Design the see-through lid for the body of a stacking toy robot. Datum: the bowl's rim plane, on the figure's axis; −y is forward.

- Bowl: rim 138 mm outside, 134.2 inside. Four 2.9 mm screws come up at x ±36, y ±42, to 9 mm above the rim.
- Beads of 8 mm roll at rim level, on a floor 131.4 mm across and 2 mm thick, which the four screws clamp between the bowl and your part. The beads must be seen, and kept off the arms.
- Arms: 18 mm journals along x at y −20, z 0, from 42.5 mm out, each with a twelve-sided wheel, 24 mm over corners, from 44.7 to 49.3 mm out. Your part is the upper bearing; a pull on an arm is 90 N.
- Neck knob: its 26 mm foot stands at z 21.8, with three 2.9 mm screws on a 7.8 mm radius. It is pulled up with 90 N at one edge, 16 mm off the axis. A 4 mm rod slides through the middle.
- The head turns above on a 35 mm hole. Its underside is at z 19.5, 45 mm ahead of the axis, and rises evenly toward the back, to z 20.04 over the axis. The head must not nod.

300,000 a year; it gets dropped.

Polycarbonate is the clear plastic that stands drops, and a polished mould gives the window directly. The wall is 2 mm.

The top is at z 19.75 near the neck and falls only 0.3 mm out to a radius of 44 mm. In front, the head's underside lies close over it. Behind, the underside rises away: 44 mm behind the axis it is at z 20.57, 1.1 mm above the top. The head can therefore tip back by about 0.7° (0.54 mm in 45), until it lies on the flat by the neck, so the part as drawn misses the need that it must not nod. The head's underside must become level out to 44 mm, at z 19.5, and this top level beneath it, at z 19.45. In the middle a 34.4 mm post enters the head's hole, with a seat 0.5 mm deep for the knob's foot. The pull comes at one edge, so leverage can load one of its three screws with more than 90 N; that is to be tested.

A lip reaches 2 mm down inside the bowl's rim. It centres the cover and helps the thin wall when an arm is pulled. Round each arm's wheel a housing stands 1 mm clear of the corners and keeps the beads out. A cross rib in it, just outside the wheel, is the upper bearing. The four screw bosses are 7.3 mm across with 2.55 mm pilots, because polycarbonate cracks under lasting hoop strain.

The part in CadQuery (millimetres):

```python
"""Body cover. The bowl's rim plane, the brief's zero, is at z = 106 here."""

import math
import cadquery as cq

THIN = 2
RIB = 1.4
FINE = 0.6  # degrees, on ribs and bores
PLAY = 0.2  # a side, between mouldings that move
CLEAR = 3.3
PC_BOSS, PC_PILOT = 7.3, 2.55  # for 2.9 mm screws in polycarbonate, which bears little hoop strain
CLICK_R = 12
POST_D = 34.4
NECK_D = 26
NECK_Z = (128.3, 132.9)
KNOB_SCREW = 7.8
KNOB_SEAT = 127.8
ROD_D = 4
BOWL_R = 70.4
RIM_R = 69
RIM_Z = 106
COVER_Z = 125.75
BODY_SCREWS = [(sx * 36, sy * 42) for sx in (-1, 1) for sy in (-1, 1)]
ARM_Y = -20
ARM_D = 18
ARM_X, ARM_WHEEL_X = 42.5, (44.7, 49.3)  # inner end and click wheel


def prism(w, h, r, at, start, end, draft):
    """An upright block with corners of radius r, that has its outline at start, and narrows toward end by the draft (widens, if that is negative)."""
    by = abs(end - start) * math.tan(math.radians(draft))
    near = cq.Sketch().rect(w, h)
    far = cq.Sketch().rect(w - 2 * by, h - 2 * by)
    if r:
        near = near.vertices().fillet(r).reset()
        far = far.vertices().fillet(r - by).reset()
    return (
        cq.Workplane("XY", origin=(at[0], at[1], start))
        .placeSketch(near, far.moved(cq.Location(cq.Vector(0, 0, end - start))))
        .loft(ruled=True)
    )


def turned(profile):
    """A profile of corners (r, z), revolved about the upright axis."""
    return cq.Workplane("XZ").polyline(profile).close().revolve(360, (0, 0, 0), (0, 1, 0))


LIP_R = RIM_R - 3.1  # inside of the cover's lip


def shoulder(side, start, end, draft, gap=0):
    """The housing round an arm's journal."""
    x0, x1 = ARM_X - 1 - gap, BOWL_R + 5
    return prism(x1 - x0, 2 * (CLICK_R + 1 + gap), 3 + gap, (side * (x0 + x1) / 2, ARM_Y), start, end, draft)


def cover_form(wall=0):
    """Its top is nearly flat far out, which limits the head's nod but doesn't stop it."""
    post = POST_D / 2 - wall
    form = turned([
        (0, RIM_Z),
        (RIM_R - 0.4 - 1.1 * wall, RIM_Z),
        (61 - 0.7 * wall, COVER_Z - 2.2 - wall),
        (44, COVER_Z - 0.3 - wall),
        (22, COVER_Z - wall),
        (post, COVER_Z - wall),
        (post - 0.1, NECK_Z[0] - wall),
        (0, NECK_Z[0] - wall),
    ])
    # the second largest circle is the outer edge of the top
    return form.edges(cq.selectors.RadiusNthSelector(-2)).fillet(10 - wall)


inside = (
    cq.Workplane("XY", origin=(0, 0, RIM_Z))
    .pushPoints(BODY_SCREWS)
    .circle(PC_BOSS / 2)
    .extrude(COVER_Z - RIM_Z, taper=-FINE)
)
for s in (-1, 1):  # the housing keeps the beads from the arm, and its rib is the upper bearing
    inside = (
        inside
        .union(shoulder(s, RIM_Z, COVER_Z, -FINE, RIB))
        .cut(shoulder(s, RIM_Z, COVER_Z, FINE))
        .union(prism(RIB + 0.2, 2 * CLICK_R + 3, 0, (s * (ARM_WHEEL_X[1] + 1.2), ARM_Y), RIM_Z, COVER_Z, -FINE))
    )

# centres it in the bowl, and takes a pull on an arm
lip = turned([
    (LIP_R, RIM_Z - THIN),
    (LIP_R + 0.95, RIM_Z - THIN),
    (LIP_R + 1.1, RIM_Z),
    (LIP_R + 1.3, RIM_Z),
    (LIP_R + 0.6, RIM_Z + THIN),
    (LIP_R - 0.07, RIM_Z + THIN),
])
for s in (-1, 1):
    lip = lip.cut(shoulder(s, RIM_Z - THIN, RIM_Z + THIN, FINE))

cover = cover_form().cut(cover_form(THIN).cut(inside)).union(lip)
for s in (-1, 1):
    cover = cover.cut(
        cq.Workplane("YZ", origin=(s * (ARM_X + 1), ARM_Y, RIM_Z))
        .circle(ARM_D / 2 + PLAY)
        .extrude(s * (BOWL_R - ARM_X - 1))
    )
cover = cover.cut(
    cq.Workplane("XY", origin=(0, 0, RIM_Z))
    .pushPoints(BODY_SCREWS)
    .circle(PC_PILOT / 2)
    .extrude(15, taper=FINE)
)
# seat of the knob
cover = cover.cut(
    cq.Workplane("XY", origin=(0, 0, KNOB_SEAT))
    .circle(NECK_D / 2)
    .extrude(NECK_Z[0] - KNOB_SEAT, taper=-10)
)
cover = cover.cut(
    cq.Workplane("XY", origin=(0, 0, COVER_Z))
    .circle(ROD_D / 2 + PLAY)
    .extrude(NECK_Z[0] - COVER_Z)
)
cover = cover.cut(
    cq.Workplane("XY", origin=(0, 0, COVER_Z))
    .polarArray(KNOB_SCREW, 30, 360, 3)  # one is in front
    .circle(CLEAR / 2)
    .extrude(NECK_Z[0] - COVER_Z)
)

result = cover
```
